On the roof of a truck's control box stands a short hollow mast for a lidar and a camera. It is made of four sheet pieces; you design the one that forms the front, the top and the front foot. A back sheet and two flat sides, 128 mm long, close it.

From the centre of the mast's footprint on the roof:

- The sides' inner faces are 70 mm to the left and right.
- The roof has M4 threads 73 mm ahead, 62 mm to each side.
- The lidar's mount sits 228 mm up, on M4 screws at 50 mm fore and aft and 56 mm to each side, with a 24 mm cable grommet in the middle.
- The camera's bracket is on the front, 193 mm up, with M4 screws 24 mm to each side and a 12.5 mm grommet between them.

Together they weigh under 2 kg. The inside can't be reached once the mast is closed. 120 a year.

Two kilograms load the mast very little, so thin sheet is enough: DC01, 2 mm, which folds easily and welds to the other three pieces. Top, front and foot are one laser-cut strip, 140 mm wide, with two bends, so it just fills the space between the sides.

The front face stands 64 mm ahead of the centre and the top is 228 mm up. The foot turns outwards by 16 mm. That puts its two 4.5 mm holes over the roof's threads, where a driver reaches them from outside.

Nobody can hold a nut inside the closed mast, and 2 mm of sheet is too thin for a good M4 thread. So the four holes for the lidar's mount and the two for the camera's bracket are 5.4 mm, for self-clinching nuts that are pressed in before welding.

The 24 mm hole in the top and the 12.5 mm hole in the front take the grommets, and both cables run down inside the mast.

CAD program (build123d, mm):

```python
"""Pedestal."""

from math import copysign, radians, sin, tan
from build123d import *

CUT = Mode.SUBTRACT
X, Y, Z = Vector(1, 0, 0), Vector(0, 1, 0), Vector(0, 0, 1)
SIDES = (-1, 1)
CLEAR = {3: 3.4, 4: 4.5, 5: 5.5, 6: 6.6, 8: 9, 10: 11, 12: 13.5}  # ISO 273


def seat(x, y, z, way=Z):
    """A place whose z axis points out of the work, as a screw's head does."""
    return Plane((x, y, z), x_dir=Y if abs(way.X) > 0.9 else X - way * way.X, z_dir=way).location


ROOF = 1869
BOX_T = 2
CLINCH_HOLE = 5.4  # for self-clinching nuts M4
PEDESTAL, PEDESTAL_X, PEDESTAL_Y, PEDESTAL_H = Pos(408, 0, ROOF), 64, 72, 228
PEDESTAL_SCREWS = [seat(u * (PEDESTAL_X + 9), v * 62, BOX_T) for u in SIDES for v in SIDES]
MOUNT_T = 2
MOUNT_SCREWS = [seat(u * 50, v * 56, MOUNT_T) for u in SIDES for v in SIDES]
CAMERA_PIVOT = Pos(326, 0, 2062)
CAMERA_BRACKET_SCREWS = [seat(16, s * 24, 0, -X) for s in SIDES]
SMALL_WAY = 12.5
LARGE_WAY = 24


def trace(corners, closed=True):
    """Lines and arcs through corners (u, v) or (u, v, radius)."""
    points, turns, edges = [Vector(*c[:2]) for c in corners], [], []
    for k, (p, corner) in enumerate(zip(points, corners)):
        if len(corner) > 2 and corner[2]:
            a, b, r = (points[k - 1] - p).normalized(), (points[(k + 1) % len(points)] - p).normalized(), corner[2]
            half = radians(a.get_angle(b)) / 2
            turns.append((p + a * (r / tan(half)), p + (a + b).normalized() * (r / sin(half) - r), p + b * (r / tan(half))))
        else:
            turns.append((p,))
    for k, turn in enumerate(turns):
        if len(turn) == 3:
            edges.append(Edge.make_three_point_arc(*turn))
        following = turns[(k + 1) % len(turns)][0]
        if (closed or k + 1 < len(turns)) and (following - turn[-1]).length > 1e-4:
            edges.append(Edge.make_line(turn[-1], following))
    return Wire(edges)


def shape(*corners):
    return Face(trace(corners))


def inset(corners, by, closed=True):
    """The corners moved to the left of their way, with radii to match."""
    moved, n = [], len(corners)
    for k, c in enumerate(corners):
        p = Vector(*c[:2])
        a, b = (p - Vector(*corners[k - 1][:2])).normalized(), (Vector(*corners[(k + 1) % n][:2]) - p).normalized()
        if not closed:
            a, b = (b if k == 0 else a), (a if k == n - 1 else b)
        q = p + Z.cross(a + b) * (by / (1 + a.dot(b)))
        moved.append((q.X, q.Y, max(c[2] - copysign(1, a.cross(b).Z) * by, 0) if len(c) > 2 and c[2] else 0))
    return moved


def strip(path, t):
    """A band of thickness t to the left of the path."""
    return shape(*path, *reversed(inset(path, t, closed=False)))


def folded(path, t, r=None):
    """The section of a sheet that lies to the left of the path, bent with inner radius r."""
    bent = [path[0]]
    for a, b, c in zip(path, path[1:], path[2:]):
        left = (b[0] - a[0]) * (c[1] - b[1]) > (b[1] - a[1]) * (c[0] - b[0])
        bent.append((*b, (r or t) + t * left))
    return strip([*bent, path[-1]], t)


def side_view(face, y0, y1, mode=Mode.ADD):
    """Extrudes a face drawn in x and z."""
    extrude(Plane.XZ.offset(-y0) * face, y1 - y0, dir=Y, mode=mode)


def drilled(places, d, depth, start=0):
    """Holes from start to depth below these places."""
    with Locations(*[p * Pos(0, 0, -start) for p in places]):
        Cylinder(d / 2, depth - start, align=(Align.CENTER, Align.CENTER, Align.MAX), mode=CUT)


def spread(places, pattern):
    return [a * b for a in places for b in pattern]


def finished(part):
    return part.part.solid() if len(part.part.solids()) == 1 else part.part


x, y = PEDESTAL_X, PEDESTAL_Y - BOX_T
with BuildPart() as part:
    side_view(folded([(x, PEDESTAL_H), (-x, PEDESTAL_H), (-x, BOX_T), (-x - 16, BOX_T)], BOX_T), -y, y)
    drilled(PEDESTAL_SCREWS, CLEAR[4], BOX_T)
    drilled([Pos(0, 0, PEDESTAL_H) * p for p in MOUNT_SCREWS], CLINCH_HOLE, 2 * BOX_T)
    drilled([Pos(0, 0, PEDESTAL_H)], LARGE_WAY, BOX_T)
    bracket = PEDESTAL.inverse() * CAMERA_PIVOT
    drilled(spread([bracket], CAMERA_BRACKET_SCREWS), CLINCH_HOLE, 2 * BOX_T)
    drilled([bracket * seat(16, 0, 0, -X)], SMALL_WAY, 2 * BOX_T)

result = finished(part)
```
